The right end of a palletizing robot's elbow needs a cover that keeps grease in the bearing and paint drips and dust out. It closes a Ø125 bore, 126.6 mm at its chamfered mouth, in a flat machined boss of Ø166 with four M5 threads on a 143 mm circle; the shaft's head turns 17 mm below that face, and a relief valve limits the grease to 0.2 bar. The yearly need is 400, and the cover comes off only when the bearing is serviced.

With 17 mm free above the shaft's head, the cover can be flat. It is therefore a laser-cut disc of S235, tumbled and powder coated, with no turning or forming.

The pressure pushes with 0.02 N/mm² × 12,270 mm² = 245 N, or about 61 N a screw. A 3 mm sheet over the 125 mm opening is stressed to about 11 MPa and bulges by less than 0.05 mm, so the joint stays shut.

The disc is Ø158. That covers a ring almost 16 mm wide round the bore's mouth, enough for a bed of sealant, and keeps the edge 4 mm inside the boss, where it is less likely to be knocked. Four 5.5 mm holes on the 143 circle leave more than 5 mm of sealing face between each hole and the mouth.

The model, in build123d:

```python
"""Elbow cap."""

from build123d import *

CLEAR = {3: 3.4, 4: 4.5, 5: 5.5, 6: 6.6, 8: 9, 10: 11, 12: 13.5, 16: 17.5, 20: 22}
ELBOW_CAP_D = 158
ELBOW_CAP_PCD = 143


def round_about(pcd, angles, z=0.0):
    """Places on a bolt circle, at the given angles, or so many evenly spaced and half a step off the axes."""
    if isinstance(angles, int):
        angles = [(k + 0.5) * 360 / angles for k in range(angles)]
    return [Rot(0, 0, a) * Pos(pcd / 2, 0, z) for a in angles]


def holes_at(places, d):
    return [(p.position.X, p.position.Y, d) for p in places]


CAP_T = 3


def disc(d):
    return Face(Wire.make_circle(d / 2))


outline = disc(ELBOW_CAP_D)
thick = CAP_T
holes = holes_at(round_about(ELBOW_CAP_PCD, 4), CLEAR[5])
windows = ()

with BuildPart() as part:
    with BuildSketch():
        add(outline)
        for x, y, d in holes:
            with Locations((x, y)):
                Circle(d / 2, mode=Mode.SUBTRACT)
        for window in windows:
            add(window, mode=Mode.SUBTRACT)
    extrude(amount=thick)

result = part.part
```
